- Job: end fitting of a vacuum bellows. It joins a welded foil pack to a machine face, gas-tight. 400 a year.
- Machine side, measured from the bolting face: a recess 142 mm across and 6 mm deep for a spigot, whose floor seals a 130 x 3.5 mm O-ring; eight M6 screws on a 152 mm circle, reaching in 6 to 7.5 mm.
- Clear bore: 125 mm.
- Foil side: the last diaphragm is 0.2 mm 316L, 157 mm outside, with a flat land 0.6 mm wide at its edge. It is fusion-welded there without filler. Inside the land, ripples rise 0.9 mm towards the flange.
- Vacuum of 1e-8 mbar lies inside the 157 mm seam, air outside it. Bake-out is at 80 °C.
- Axial load: up to 1,705 N.
- Room: 200 mm across, and 17 mm from bolting face to weld edge. Height saved goes to the bellows' stroke.

The foil is 316L and is welded without filler, so the flange is 316L too, turned from hollow bar in two chuckings. Bore, seal floor and bolting face are cut in one of them, to run true.

The screw circle lies inside the weld, with vacuum behind it, so the holes must be blind. A 6 mm raised ring on an 8 mm rim gives 14 mm of metal. Threads go 10 mm deep and the drill's point stops at 12.4 mm, leaving 1.6 mm. If the screws took the whole load, each would carry 1,705 / 8 = 213 N, which is little for M6.

A solid rim would draw heat from 0.2 mm foil. The back therefore carries a lip 0.6 mm wide at the tip, widening towards its root. At 1.2 mm high it clears the ripples by about 0.3 mm and keeps the total to 15.2 mm. The 176 mm rim stands 9.5 mm proud of the foil and guards it on the bench.

The part in build123d (millimetres):

```python
"""Flange. The bolt face lies on z = 0 and the weld lip points up."""

from math import radians, tan
from build123d import *

PACK_OD = 157
LAND = 0.6  # flat for the weld, at the foil's outer edge and on the flange's lip
BORE = 125  # DN125
RIM_D, RIM_T = 176, 8
RING_D, RING_H = 162, 6  # raised bolt face, the metal stop for the seal
RECESS_D = 142  # centres the host's spigot; its floor is the seal face for the host's O-ring
BOLT_CIRCLE, BOLTS = 152, 8
THREAD_D, THREAD_PITCH, MOUTH_D = 6, 1, 6.4  # M6, ISO 261
TAP_DEPTH = 10  # a bottoming tap leaves 8 of full thread, for screws that go in 6 to 7.5
DRILL_DEPTH, DRILL_ANGLE = 11.5, 140  # blind, as the vacuum lies behind
LIP_H = 1.2
LIP_FLANK = 30  # the weld lip is thin, to melt with the foil
EDGE, ROOT_R = 0.3, 0.5
BACK = RING_H + RIM_T
FLANGE_H = BACK + LIP_H
LIP_ID = PACK_OD - 2 * LAND
LIP_ROOT_D = LIP_ID - 2 * LIP_H * tan(radians(LIP_FLANK))
CORE_D = THREAD_D - THREAD_PITCH
DRILL_POINT = CORE_D / 2 / tan(radians(DRILL_ANGLE / 2))

with BuildPart() as flange:
    with BuildSketch(Plane.XZ) as section:
        Polygon((BORE / 2, RING_H), (RECESS_D / 2, RING_H), (RECESS_D / 2, 0), (RING_D / 2, 0), (RING_D / 2, RING_H),
                (RIM_D / 2, RING_H), (RIM_D / 2, BACK), (PACK_OD / 2, BACK), (PACK_OD / 2, FLANGE_H),
                (LIP_ID / 2, FLANGE_H), (LIP_ROOT_D / 2, BACK), (BORE / 2, BACK), align=None)
        corners = section.vertices().filter_by_position(Axis.Y, 0, BACK)
        roots = [v for v in corners if v.Y > 0 and BORE / 2 < v.X < RIM_D / 2]
        chamfer([v for v in corners if v not in roots], EDGE)
        fillet(roots, ROOT_R)
    revolve(axis=Axis.Z)
    with Locations(Rot(X=180)), PolarLocations(BOLT_CIRCLE / 2, BOLTS):
        CounterSinkHole(THREAD_D / 2, MOUTH_D / 2, TAP_DEPTH, 90)
        Hole(CORE_D / 2, DRILL_DEPTH)
    with Locations((0, 0, DRILL_DEPTH + DRILL_POINT / 2)), PolarLocations(BOLT_CIRCLE / 2, BOLTS):
        Cone(CORE_D / 2, 0, DRILL_POINT, mode=Mode.SUBTRACT)

result = flange.part
```
